Foot of a painting robot, with a sealed supply box behind. Datum: swivel axis and underside, x forward, mm.
- Stand: M16 bolts at (±160, ±150); 12 mm dowels at (130, −125) and (−130, 125).
- Swivel reducer's output: 190 pilot, face 143 up, twelve M12 screws from below on a 150 circle, 44 cable way, 10 mm dowel at (−53, −53), grease way at (22, 83). Its 240 case ends 10 higher.
- Stop post: 32 shank at x 180, mouth 155 up, 80 deep; M10 screw from the front, 112 up.
- Equipment tray: 117 × 190, x −325 to −208, 22 up. Lid above: 166 × 240, 203 up.
- Entry plate: 216 × 160 at x −369, centred 102 up. Exhaust valve: G1/4 at (−308, −143), 100 up, inside; over its outlet a 34 × 120 cover on two M5 screws.
- Side cover: 162 × 128 at (14, −156), 76 up. Bottom cover: 232 round.
- Under the box: M25 × 1.5 blanking plug at (−338, 0). Earth screw: M6 at (−114, −146), 28 up.
- In the side at +y: M10 plug at (22, 159), 131 up, for the grease way; reamed 6 mm hole at (0, 157), 164 up, 8 deep, for the swivel's zero gauge.
- Loads: 2450 N m tilt; once, 8.4 kN m tilt from the shoulder's end stop (50 kN at 168); once, 38 kN sideways on the post, 65 above its mouth.
- Solvent vapour outside, 8 kPa inside.
- 400 a year.

The base has to be a stiff foot and a gas-tight box at once, and its mass does no harm down here. Cast iron, sand cast with one core, gives both in one piece without seams; 400 a year suits a pattern.

The walls are about 11 mm thick. The reducer bolts to a deck that is 22 mm thick under the washers. The shoulder's end stop pulls the outermost screw with 4 × 8.4 / (12 × 0.15) = 19 kN at most, and the screws are tightened to about 40, so the joint stays shut. An opening of about 193 mm in the underside lets a driver reach all twelve screws on their 150 mm circle, and then takes the sunk bottom cover.

The stop post stands in a pier of its own, with 24 to 26 mm of iron round most of its seat, because 38 kN at 65 mm puts 2.5 kN m into the mouth. The pier runs down to the underside so that the pattern draws, and it is hollow up to 58 mm to avoid a heavy lump.

Behind the entry plate and round the exhaust valve the wall is thickened to 17 mm, so the screw holes there stay blind and can't leak.

The part in CadQuery (millimetres):

```python
"""Base."""

import math
import cadquery as cq

STOCK = 3  # machining stock on castings
DRAFT = 1.5
PITCH = {3: 0.5, 4: 0.7, 5: 0.8, 6: 1, 8: 1.25, 10: 1.5, 12: 1.75, 16: 2}
CLEAR = {3: 3.4, 4: 4.5, 5: 5.5, 6: 6.6, 8: 9, 10: 11, 12: 13.5, 16: 18}
WASHER = {5: (5.3, 10, 1), 6: (6.4, 12, 1.6), 10: (10.5, 20, 2), 12: (13, 24, 2.5), 16: (17, 30, 3)}  # ISO 7089: bore, outside, thickness
CENTRE = ((0, 0),)
X = (1, 0, 0)
Y = (0, 1, 0)
Z = (0, 0, 1)

ENTRY_M25 = (25, 1.5)  # threads: diameter, pitch
G_QUARTER = (13.157, 1.337)


def coarse(d):
    return d, PITCH[d]


def ring(d, count, first=0.0):
    """Evenly spaced points on a circle."""
    return polar(d / 2, *(first + 360 * k / count for k in range(count)))


def polar(r, *angles):
    return [(r * math.cos(math.radians(a)), r * math.sin(math.radians(a))) for a in angles]


def oblong(x0, x1, y0, y1, r):
    """A rectangle with round corners. An outline is a list of circles (x, y, r), anticlockwise, joined by tangents; r < 0 is hollow."""
    return [(x1 - r, y0 + r, r), (x1 - r, y1 - r, r), (x0 + r, y1 - r, r), (x0 + r, y0 + r, r)]


def disc(d, x=0, y=0):
    return [(x, y, d / 2)]


MAIN_OUTPUT = (190, 74)  # diameter, face
MAIN_OUTPUT_BOLTS = (150, 12, 12, 45)  # circle, count, thread, length
MAIN_TUBE_BORE = 44
MAIN_DOWEL = (10, 24)  # clocks the link on the output: diameter, length
MAIN_DRAIN = 150  # degrees from +x to the grease way through the carrier
GREASE_PLUG, GREASE_WAY = 10, 6  # each gear room has an inlet and an outlet, both plugged from outside
ZERO_D, ZERO_DEPTH = 6, 8  # each joint has a reamed hole in both its links; a two-pin gauge enters them when the axis is at zero
S_PIN_SHANK, S_PIN_DEPTH = 32, 80
BOLTS = [(x, y) for x in (-160, 160) for y in (-150, 150)]  # four M16 on 320 x 300
BASE_DOWELS, BASE_DOWEL = [(130, -125), (-130, 125)], (12, 28)
FOOT_R, FOOT_H, EARTH_AT = 26, 26, (-114, -146)
BODY_H, COLLAR_D, COLLAR_H, BASE_WALL = 152, 314, 176, 12
BODY_PLAN = [(-72, -146, 16), (95, -146, 16), (0, 0, 164), (95, 146, 16), (-72, 146, 16), (-112, 146, -22), (-230, 104, 20), (-230, -104, 20), (-112, -146, -22)]
BASE_FLOOR = 22
BOTTOM_SEAT = 8
BOX_BACK, BOX_Y, BOX_H, BOX_WALL, BOX_FLOOR = -368, 142, 200, 10, 14
BOX_PLAN = [(-212, -97, 45), (-212, 97, 45), (BOX_BACK + 24, BOX_Y - 24, 24), (BOX_BACK + 24, 24 - BOX_Y, 24)]
LID = [(-226, -99, 21), (-204, -77, 21), (-204, 77, 21), (-226, 99, 21), (-312, 99, 21), (-328, 83, 21), (-328, -83, 21), (-312, -99, 21)]
LID_Z = 203
LID_LAND = 19
LID_SCREWS = [(x, y) for x in (-306, -238) for y in (-110, 110)] + [(x, y) for x in (-339, -193) for y in (-42, 42)]
ENTRY_SIDE = cq.Plane((BOX_BACK - 1, 0, 102), (0, -1, 0), (-1, 0, 0))
ENTRY_WINDOW = oblong(-86, 86, -58, 58, 14)
ENTRY_SCREWS = [(x, y) for x in (-97, 0, 97) for y in (-69, 69)] + [(-97, 0), (97, 0)]
UNDER_ENTRY = (-338, 0)
EXHAUST_SIDE = cq.Plane((-308, -BOX_Y - 1, 100), X, (0, -1, 0))
EXHAUST_SCREWS = [(0, -42), (0, 42)]
EXHAUST_PORT = G_QUARTER
BOX_LAND = 17  # wall behind entry plate and exhaust cover, so that their screw holes are blind
SIDE = cq.Plane((14, -156, 76), X, (0, -1, 0))
SIDE_WINDOW = oblong(-62, 62, -44, 44, 14)
SIDE_SCREWS = [(x, y) for x in (-41, 41) for y in (-54, 54)] + [(-72, 0), (72, 0)]
POST_X, POST_Z, WELL_D, DECK = 180, 155, 256, 22
PIER_R, PIER_ROOM, POST_SCREW_Z = 44, 58, 112  # the pier carries the stop post, and is hollow up to PIER_ROOM; the screw meets the shank where it bears least
PIER = [(POST_X, 0, PIER_R), (136, 44, 30), (136, -44, 30)]  # runs down to the base face so that the pattern draws
TOE, TOE_H = oblong(110, POST_X + PIER_R - 1, -72, 72, 24), 16  # the jaws grip it while the back is machined
TRAY_Z = 22
TRAY_SCREWS = [(x, y) for x in (-304, -232) for y in (-86, 86)]
NECK_Z = 217
S_SEAT = cq.Plane((0, 0, NECK_Z), (-1, -1, 0), (0, 0, -1))
LOWER_CAP = (232, 192, 213, 12)


def arcs(circles, inset=0.0):
    """Start, middle and end of each arc of an outline."""
    rings = [(x, y, r - inset) for x, y, r in circles]
    ways = [math.atan2(b[1] - a[1], b[0] - a[0]) - math.acos((a[2] - b[2]) / math.dist(a[:2], b[:2])) for a, b in zip(rings, rings[1:] + rings)]
    out = []
    for (x, y, r), start, end in zip(rings, ways[-1:] + ways, ways):
        sweep = (end - start) % math.tau if r > 0 else -((start - end) % math.tau)
        out.append([(x + r * math.cos(t), y + r * math.sin(t)) for t in (start, start + sweep / 2, start + sweep)])
    return out


def outline(circles, inset=0.0, z=0.0, on="XY"):
    sketch = cq.Workplane(on).workplane(offset=z)
    if len(circles) == 1:
        x, y, r = circles[0]
        return sketch.moveTo(x, y).circle(r - inset)
    bends = arcs(circles, inset)
    sketch = sketch.moveTo(*bends[0][0])
    for a, b in zip(bends, bends[1:] + bends):
        sketch = sketch.threePointArc(a[1], a[2]).lineTo(*b[0])
    return sketch.close()


def prism(circles, z0, z1, on="XY", inset=0.0, draft=0.0):
    """An outline drawn from z0 to z1, narrowing by the draft on its way."""
    if draft:
        lean = abs(z1 - z0) * math.tan(math.radians(draft))
        ends = [outline(circles, inset, z0, on).val(), outline(circles, inset + lean, z1, on).val()]
        return cq.Workplane(obj=cq.Solid.makeLoft(ends, True))
    return outline(circles, inset, z0, on).extrude(z1 - z0)


def cushion(circles, levels):
    """A smooth body through one outline at several heights and insets."""
    return cq.Workplane(obj=cq.Solid.makeLoft([outline(circles, inset, z).val() for z, inset in levels]))


def soft_top(z0, z1, edge):
    """Levels of a drafted wall that rounds over into its top."""
    lean = math.tan(math.radians(DRAFT))
    turns = [math.radians(a) for a in (0, 22, 45, 68, 88)]
    return [(z1 - edge + edge * math.sin(t), (z1 - edge - z0) * lean + edge * (1 - math.cos(t)) + edge * math.sin(t) * lean) for t in turns]


def block(circles, z0, z1, edge):
    """A drafted block with its top edge rounded."""
    return prism(circles, z0, z1 - edge, draft=DRAFT).union(cushion(circles, soft_top(z0, z1, edge)), clean=False)


def turned(profile, at=CENTRE):
    """Bodies of revolution about z through the points (r, z), one at each place."""
    body = cq.Workplane("XZ").polyline(profile).close().revolve(360, (0, 0, 0), (0, 1, 0)).val()
    return cq.Workplane("XY").pushPoints(at).eachpoint(lambda place: body.moved(place), True)


def over(points):
    """The same points seen from the other side."""
    return [(x, -y) for x, y in points]


def faced(shape, top, floor, spare=15):
    """An outline brought down to a plane; the cutter runs out by spare."""
    return prism(shape, floor, top, inset=-spare)


def pocket(shape, top, floor):
    return prism(shape, floor, top)


def bore(d, top, floor, at=CENTRE, lead=0):
    """A round seat; lead is the chamfer at its mouth."""
    r = d / 2
    mouth = [(r, top - lead)] if lead else []
    return turned([(0, floor), (r, floor), *mouth, (r + lead, top), (0, top)], at)


def spot(d, top, floor, at=CENTRE):
    """A counterbore or spot face."""
    return cq.Workplane("XY").workplane(offset=floor).pushPoints(at).circle(d / 2).extrude(top - floor)


def point(d):
    """The length of a drill's point."""
    return d / 2 * math.tan(math.radians(20))


def drilled(d, top, floor, at=CENTRE):
    return turned([(0, floor - point(d)), (d / 2, floor), (d / 2, top), (0, top)], at)


def tapped(thread, top, floor, at=CENTRE, further=0):
    """A threaded hole; the core hole goes on so far, as a passage."""
    d, pitch = thread
    core = round(d - pitch + 0.001, 1)
    end = floor - max(2 * pitch, further)
    return turned([(0, end - point(core)), (core / 2, end), (core / 2, floor), (d / 2, floor), (d / 2, top), (0, top)], at)


def machine(part, sides):
    """Cuts the features of each side out of the part."""
    for plane, features in sides.values():
        for feature in features:
            tools = cq.Workplane(plane).newObject([s.moved(plane.location) for s in feature.vals()])
            part = part.cut(tools, clean=False)
    return part


def washered(m, top, seat, bottom, at):
    """Bolt holes, spot-faced for washers, which bring the bolts' load on the casting down to 130 MPa."""
    return [drilled(CLEAR[m], top, bottom - 1, at), spot(WASHER[m][1] + 1, top, seat, at)]


def seen(plane, points):
    """Points of a level plane, in the coordinates of the base."""
    return [plane.toWorldCoords(p).toTuple()[:2] for p in points]


def grease_port(length):
    """The thread for a plug, and the passage behind it."""
    return tapped(coarse(GREASE_PLUG), 2, -12, further=length - 12)


def dowel_hole(dowel, face, at):
    return drilled(dowel[0], face, face - dowel[1] / 2 - 1, at)


def cap_screws(cap):
    return ring(cap[2], cap[3], 180 / cap[3])


TOP = cq.Plane((0, 0, 0), X, Z)
CARRIER_Z = NECK_Z - MAIN_OUTPUT[1]
S_DRAIN = seen(S_SEAT, polar(MAIN_OUTPUT[0] / 2 - 9, MAIN_DRAIN))[0]
BASE_PORT = cq.Plane((S_DRAIN[0], 158.5, CARRIER_Z - 12), X, Y)  # the grease inlet of S
POST_SIDE = cq.Plane((POST_X, 0, POST_SCREW_Z), Z, X)


def base_outer():
    part = block(BOX_PLAN, -STOCK, BOX_H, 13)
    part = part.union(block(BODY_PLAN, -STOCK, BODY_H, 9))
    part = part.union(block(disc(COLLAR_D), BODY_H - 12, COLLAR_H, 4))
    part = part.union(prism(LID, BOX_H - 8, LID_Z + STOCK, inset=-1, draft=3))
    for x, y in BOLTS:
        part = part.union(block([(x, y, FOOT_R), (x * 0.68, y * 0.68, FOOT_R + 14)], -STOCK, FOOT_H + STOCK, 4))
    part = part.union(block([(*EARTH_AT, 17), (EARTH_AT[0], -120, 18)], -STOCK, FOOT_H + STOCK + 2, 3))
    for x, y in BOLTS:
        if x < 0:
            part = part.union(block([(x, y - math.copysign(4, y), FOOT_R - 1), (x, y * 0.75, FOOT_R + 4)], -STOCK, FOOT_H - 1, 4))
    part = part.union(block(TOE, -STOCK, TOE_H, 4).add(block(PIER, -STOCK, POST_Z + 2, 4)))
    part = part.union(prism(oblong(BOX_BACK - 6.5, BOX_BACK + 16, -114, 114, 8), -STOCK, 186, draft=1.1))  # pad of the entry plate
    part = part.union(prism(oblong(-330, -286, -BOX_Y - 7, -BOX_Y + 14, 8), -STOCK, 164, draft=1.1))  # pad of the exhaust cover
    return part.cut(prism(disc(WELL_D + 2), COLLAR_H + 1, CARRIER_Z + 5 + STOCK, draft=2))


def base_core():
    deck = CARRIER_Z - DECK - STOCK
    part = prism(BOX_PLAN, BOX_FLOOR, BOX_H - 20, inset=BOX_WALL + 1, draft=DRAFT)
    part = part.union(prism(BODY_PLAN[:5] + [(0, 0, 136)], BASE_FLOOR, deck, inset=BASE_WALL, draft=DRAFT))
    part = part.union(prism(oblong(-220, -90, -70, 70, 10), 24, deck - 12, draft=DRAFT))
    part = part.union(prism(PIER, BASE_FLOOR, PIER_ROOM, inset=BASE_WALL + 2, draft=DRAFT))
    part = part.union(prism(LID, BOX_H - 24, BOX_H + 40, inset=LID_LAND - 1, draft=DRAFT))
    part = part.union(prism(disc(LOWER_CAP[1] + 2), BASE_FLOOR + 4, -40, draft=2))
    for p in TRAY_SCREWS:
        part = part.cut(prism(disc(22, *p), BOX_FLOOR - 1, TRAY_Z + 2, draft=5))
    part = part.cut(prism(oblong(-90, 110, -170, SIDE.origin.y + 16, 5), 0, deck + 1))  # land of the side cover
    part = part.cut(prism(oblong(-130, 130, -100, 90, 5), -BOX_LAND, 0, ENTRY_SIDE))
    return part.cut(prism(oblong(-50, 22, -100, 66, 8), -BOX_LAND, 0, EXHAUST_SIDE))


BASE_SIDES = {
    "top": (TOP, [faced(LID, LID_Z + STOCK + 1, LID_Z, 4), bore(WELL_D - 8, CARRIER_Z + 5 + STOCK + 1, CARRIER_Z + 5),
                  bore(MAIN_OUTPUT[0], CARRIER_Z + 5, CARRIER_Z, lead=1), bore(MAIN_TUBE_BORE, CARRIER_Z, CARRIER_Z - DECK - STOCK - 1, lead=1),
                  spot(36, FOOT_H + 8, FOOT_H + 2, [(EARTH_AT[0], EARTH_AT[1] - 2)]), spot(24, TRAY_Z + 4, TRAY_Z, TRAY_SCREWS),
                  spot(S_PIN_SHANK + 4, POST_Z + 4, POST_Z, [(POST_X, 0)]), bore(S_PIN_SHANK, POST_Z + 2, POST_Z - S_PIN_DEPTH, [(POST_X, 0)]),
                  dowel_hole(MAIN_DOWEL, CARRIER_Z, seen(S_SEAT, polar(MAIN_OUTPUT_BOLTS[0] / 2, 0))), drilled(GREASE_WAY, CARRIER_Z, BASE_PORT.origin.z, [S_DRAIN]),
                  tapped(coarse(6), LID_Z, LID_Z - 13, LID_SCREWS), tapped(coarse(6), FOOT_H + 2, FOOT_H - 12, [EARTH_AT]),
                  tapped(coarse(5), TRAY_Z, TRAY_Z - 11, TRAY_SCREWS)]),
    "underside": (cq.Plane((0, 0, 0), X, (0, 0, -1)),
                  [faced(oblong(BOX_BACK - 8, POST_X + PIER_R + 3, -180, 180, 20), 8, 0), bore(LOWER_CAP[0] + 2, 0, -BOTTOM_SEAT),
                   tapped(ENTRY_M25, 0, -BOX_FLOOR - 4, [UNDER_ENTRY]), tapped(coarse(5), -BOTTOM_SEAT, -BOTTOM_SEAT - 8.5, cap_screws(LOWER_CAP)),
                   dowel_hole(BASE_DOWEL, 0, over(BASE_DOWELS))]),
    "deck": (cq.Plane((0, 0, CARRIER_Z), S_SEAT.xDir, (0, 0, -1)),
             washered(MAIN_OUTPUT_BOLTS[2], DECK + STOCK + 1, DECK, 0, ring(MAIN_OUTPUT_BOLTS[0], MAIN_OUTPUT_BOLTS[1], 180 / MAIN_OUTPUT_BOLTS[1]))),
    "back": (ENTRY_SIDE, [faced(oblong(-116, 116, -104, 88, 10), 9, 0), pocket(ENTRY_WINDOW, 0, -20), tapped(coarse(6), 0, -11, ENTRY_SCREWS)]),
    "flank": (EXHAUST_SIDE, [faced(oblong(-24, 24, -102, 66, 10), 8, 0, spare=2), tapped(EXHAUST_PORT, 0, -BOX_LAND - 4), tapped(coarse(5), 0, -10, EXHAUST_SCREWS)]),
    "side": (SIDE, [pocket(oblong(-83, 83, -66, 66, 12), 8, 0), pocket(SIDE_WINDOW, 0, -20), tapped(coarse(5), 0, -11, SIDE_SCREWS)]),
    "feet": (TOP, [spot(36, FOOT_H + 8, FOOT_H, BOLTS)]),
    "bolts": (TOP, [drilled(CLEAR[16], FOOT_H, -2, BOLTS)]),
    "grease": (BASE_PORT, [grease_port(BASE_PORT.origin.y - S_DRAIN[1] + 4)]),
    "post": (POST_SIDE, [tapped(coarse(10), PIER_R, S_PIN_SHANK / 2 - 4)]),
    "zero": (cq.Plane((0, COLLAR_D / 2 - 0.5, COLLAR_H - 12), Z, Y), [drilled(ZERO_D, 1, -ZERO_DEPTH)]),
}

result = machine(base_outer().cut(base_core()), BASE_SIDES)
```
